- Sits at each end of a three-gear train that carries drive down a crawler's leg to its wheel.
- Runs with an idler on a parallel axis 64.5 away; the ratio from end to end is 1:1, and all three gears are cut alike.
- Shaft: 15 mm, with a square-ended key 5 × 5 × 8, sunk 3 in the shaft.
- Along the shaft: 13 mm between a fixed stop and a bearing's inner ring. The bearing's outer ring must not be touched.
- Round the axis: a room of 34.5 radius.
- Torque: 11 N m, 20 at peak, both ways, at 46 rpm.
- Packed in grease; water may get in if a seal fails.
- 800 a year.

Equal gears on 64.5 mm centres need a pitch diameter of 64.5, and 43 teeth of module 1.5 give it exactly. The tips reach a radius of 33.75, which clears the room by 0.75 mm.

At 20 N m the tooth force is 20 / 0.03225 = 620 N. On a 12 mm face that bends the root with about 620 / (12 × 1.5 × 0.4) = 86 MPa, which is low for case-hardened 16MnCr5. The hard flanks are there for wear, since the torque reverses.

The key is the tighter place: 20 / 0.0075 = 2.7 kN on 8 × 2 mm is 167 MPa. So the bore is ground 0.03 over the shaft, leaving room for a retaining compound that stops the key from hammering.

A 19 mm boss stands 0.8 mm out on one side. It meets only the bearing's inner ring, and the gear keeps 0.2 mm of end play. Blank and keyway are turned and broached before hobbing.

The model, in FreeCAD:

```python
"""Arm gear."""

import math

import FreeCAD as App
import Part
from FreeCAD import Vector


def polar(radius, angle):
    return Vector(radius * math.cos(math.radians(angle)), radius * math.sin(math.radians(angle)), 0)


EDGE = 0.3  # broken edge of turned steps
BOND = 0.03
BACKLASH = 0.06  # in modules, off each gear
KEYS = {8: (2, 1.2, 1), 12: (4, 2.5, 1.8), 15: (5, 3, 2.3)}  # DIN 6885 by shaft: width, depth in the shaft, depth in the hub
ARM_MODULE, ARM_TEETH, ARM_FACE = 1.5, 43, 12
COLLAR, FLOAT = 1, 0.2  # of shafts and gears, against the bearings' inner rings; end play of a keyed gear


def bored(diameter, length, edge=EDGE):
    r = diameter / 2
    line = [(0, 0), (r + edge, 0), (r, edge), (r, length - edge), (r + edge, length), (0, length), (0, 0)]
    profile = Part.Face(Part.makePolygon([Vector(x, 0, z) for x, z in line]))
    return profile.revolve(Vector(0, 0, 0), Vector(0, 0, 1), 360)


def keyway(shaft, z0, z1):
    """A DIN 6885 keyway right through a hub, on its +x side."""
    width, _, deep = KEYS[shaft]
    return Part.makeBox(shaft / 2 + deep, width, z1 - z0, Vector(0, -width / 2, z0))


def flank(module, count):
    """Radius and half angle of an involute tooth at its root, and at the foot, middle and tip of its flank."""
    pitch = module * count / 2
    base, involute = pitch * math.cos(math.radians(20)), lambda a: math.tan(a) - a
    half = lambda r: math.degrees((math.pi / 2 - BACKLASH) / count + involute(math.radians(20)) - involute(math.acos(base / r)))
    foot = max(base + 0.01, pitch - 0.9 * module)
    return [(pitch - 1.25 * module, 180 / count)] + [(r, half(r)) for r in (foot, (foot + pitch + module) / 2 - 0.15 * module, pitch + module)]


def teeth(module, count):
    """The face of a spur gear, 20 degrees, with a tooth on +x."""
    root, foot, middle, top = flank(module, count)
    edges = []
    for turn in (360 * k / count for k in range(count)):
        arcs = (((foot, -1), (middle, -1), (top, -1)), ((top, -1), (top, 0), (top, 1)), ((top, 1), (middle, 1), (foot, 1)))
        edges += [Part.Arc(*(polar(r, turn + way * a) for (r, a), way in arc)).toShape() for arc in arcs]
        edges.append(Part.Arc(polar(foot[0], turn + foot[1]), polar(root[0], turn + root[1]), polar(foot[0], turn + 2 * root[1] - foot[1])).toShape())
    return Part.Face(Part.Wire(edges))


def keyed_gear(module, count, face, bore, boss):
    length = face + COLLAR - FLOAT
    gear = teeth(module, count).extrude(Vector(0, 0, face))
    gear = gear.fuse(Part.makeCylinder(boss / 2, length - face, Vector(0, 0, face)))
    gear = gear.cut(bored(bore + BOND, length))
    return gear.cut(keyway(bore, 0, length))


ARM_GEAR = (ARM_MODULE, ARM_TEETH, ARM_FACE, 15, 19)

result = keyed_gear(*ARM_GEAR)
Part.show(result)
```
